One shot of carbon dioxide waits in this chamber, between a cartridge and a launcher's valve. Datum: the launcher's axis, x forward.

- Valve port: M22 x 1, its face at x = 2, threaded 13 mm deep. A face-seal ring, up to 26 mm across, lies in that face. The port adds about 2 cm³.
- Charge: about 7 cm³ in all, at 125 bar; a burst disc opens at 207 bar.
- Cartridge: 3/8-24 thread, neck 10 mm long, mouth at x = -34.
- Piercer: 4.8 mm flange seated at x = -32.8, with a 2.9 mm shank 5 mm long ahead of it. A ring, 5.5 x 1.5 mm, seals cartridge to seat.
- Room: a 36 mm bore around it.
- Slackening the cartridge by a turn must bleed an unfired charge.
- 12 a year.

The volume is made long and narrow, because a small bore needs little wall. A 12 mm bore, 41 mm long, holds 4.6 cm³ and the valve's port the rest. In a tube 16 mm across, 125 bar gives 12.5 x (8² + 6²) / (8² - 6²) = 45 MPa at the bore, and 74 MPa when the burst disc lets go. That is well inside 6061-T6, turned from bar.

The nose carries the M22 thread with a relief behind it, so the 29 mm flange pulls up flat and closes the face seal. Two flats, 14 mm apart at the tail, take a spanner.

The cartridge's socket ends in a flat seat with a 3 mm hole for the piercer's shank. A 1.2 mm bleed hole opens beside the cartridge's mouth, behind the seal. While the ring is squeezed it sees no gas; once the cartridge backs off, the charge escapes there.

The part in CadQuery (millimetres):

```python
"""Gas chamber. With the valve's port it holds one shot, 7 cm3. The cartridge screws into its tail. Built about z, which is the launcher's x, from the same zero."""

import cadquery as cq

BLOCK_FROM = 2
INLET_THREAD = 22
RING_GLAND = 1.2
UNF_D = 9.5
UNF_CORE = 8.5
CARTRIDGE_X = -34
NECK_L = 10
NECK_TIP = 1.5
CHAMBER_D, CHAMBER_NOSE, CHAMBER_FLANGE, CHAMBER_FLATS, DOSE_D, DOSE_FROM, BLEED_D = 16, 14, (29, 3), (14, 7), 12, -27, 1.2
CHAMBER_TAIL, SEAT_X, BLEED_X = CARTRIDGE_X - NECK_L, CARTRIDGE_X + RING_GLAND, CARTRIDGE_X - 0.7
PIERCER_HOLE = 3
RELIEF_W, RELIEF_DEEP = 2, 0.7  # behind a thread of 1 mm pitch

r, thread, flange, behind = CHAMBER_D / 2, INLET_THREAD / 2, CHAMBER_FLANGE[0] / 2, BLOCK_FROM - CHAMBER_FLANGE[1]
chamber = (
    cq.Workplane("XZ")
    .polyline([
        (DOSE_D / 2, CHAMBER_NOSE), (thread - 0.7, CHAMBER_NOSE), (thread, CHAMBER_NOSE - 0.7), (thread, BLOCK_FROM + RELIEF_W), (thread - RELIEF_DEEP, BLOCK_FROM + RELIEF_W), (thread - RELIEF_DEEP, BLOCK_FROM),
        (flange, BLOCK_FROM), (flange, behind), (r, behind), (r, CHAMBER_TAIL + 0.5), (r - 0.5, CHAMBER_TAIL), (UNF_D / 2, CHAMBER_TAIL), (UNF_D / 2, CARTRIDGE_X - NECK_TIP), (UNF_CORE / 2, CARTRIDGE_X - NECK_TIP),
        (UNF_CORE / 2, SEAT_X), (PIERCER_HOLE / 2, SEAT_X), (PIERCER_HOLE / 2, DOSE_FROM), (DOSE_D / 2, DOSE_FROM),
    ])
    .close()
    .revolve(360, (0, 0), (0, 1))
)
flats = (
    cq.Workplane("XY", origin=(0, 0, CHAMBER_TAIL))
    .rarray(1, CHAMBER_FLATS[0] + r, 1, 2)
    .rect(CHAMBER_D, r)
    .extrude(CHAMBER_FLATS[1])
)
bleed = cq.Workplane("YZ", origin=(0, 0, BLEED_X)).circle(BLEED_D / 2).extrude(-CHAMBER_D)

result = chamber.cut(flats).cut(bleed)
```
